- Valve seat for the relief valve inside the piston of a hydraulic bender. The valve must open at 300 bar, and stay shut at the 275 bar that the thickest bar takes.
- Datum: the piston's rear face, which sees the pressure and rests on the cylinder's floor between strokes. Nothing may stand out from it.
- The piston has an M8 × 1 thread, 11 mm deep from that face. A 7 mm room beyond it holds a spring and a 5 mm steel ball that closes against the seat.
- The spring has a rate of 17.4 N/mm. It presses the ball with 94 N when the seat's ball end is 9 mm inside the face.
- The setting is adjusted from the rear face on a test pump, then locked with thread sealant.
- The ball lifts at the end of strokes and strikes the seat as it closes. Medium: mineral oil.
- 3,000 a year.

To open at 300 bar against 94 N, the ball must close an area of 94/30 = 3.1 mm², which is a 2 mm hole. The ball seats on the hole's bare edge, and that edge has to stay keen. A chamfer of only 0.1 mm would seat it on a 2.2 mm circle, and the valve would open at 94/3.8 = 24.7 MPa, or 247 bar, below the working pressure.

So the seat is turned from 42CrMo4, nitrided to resist the ball's blows, and lapped on its end face.

The outside is threaded M8 × 1 over its length, so the seat itself is the adjuster. One turn changes the setting by 17.4/3.14 = 5.5 MPa, or 55 bar. A 1.5 mm slot across the rear end takes a screwdriver.

At 8 mm long, the seat lies 1 mm below the piston's face at the nominal setting. It can come out one full turn before it is flush. Chamfers of 0.7 mm lead the thread in.

The part in OpenSCAD (millimetres):

```openscad
// Safety seat. z = 0 is the end that the ball closes, 9 mm inside the piston's rear face
// at the nominal setting; z runs toward that face.

$fn = 96;

SEAT_L = 8;
SEAT_D = 8;
SEAT_CHAMFER = 0.7;
SEAT_HOLE = 2;
SEAT_SLOT = 1.5;

// Half section of the seat: [radius, z]
SEAT_SECTION = [
    [SEAT_HOLE / 2, 0],
    [SEAT_D / 2 - SEAT_CHAMFER, 0],
    [SEAT_D / 2, SEAT_CHAMFER],
    [SEAT_D / 2, SEAT_L - SEAT_CHAMFER],
    [SEAT_D / 2 - SEAT_CHAMFER, SEAT_L],
    [SEAT_HOLE / 2, SEAT_L]
];

module seat() {
    difference() {
        rotate_extrude()
            polygon(SEAT_SECTION);
        translate([0, 0, SEAT_L])
            cube([10, SEAT_SLOT, 2 * SEAT_SLOT], center = true);
    }
}

seat();
```
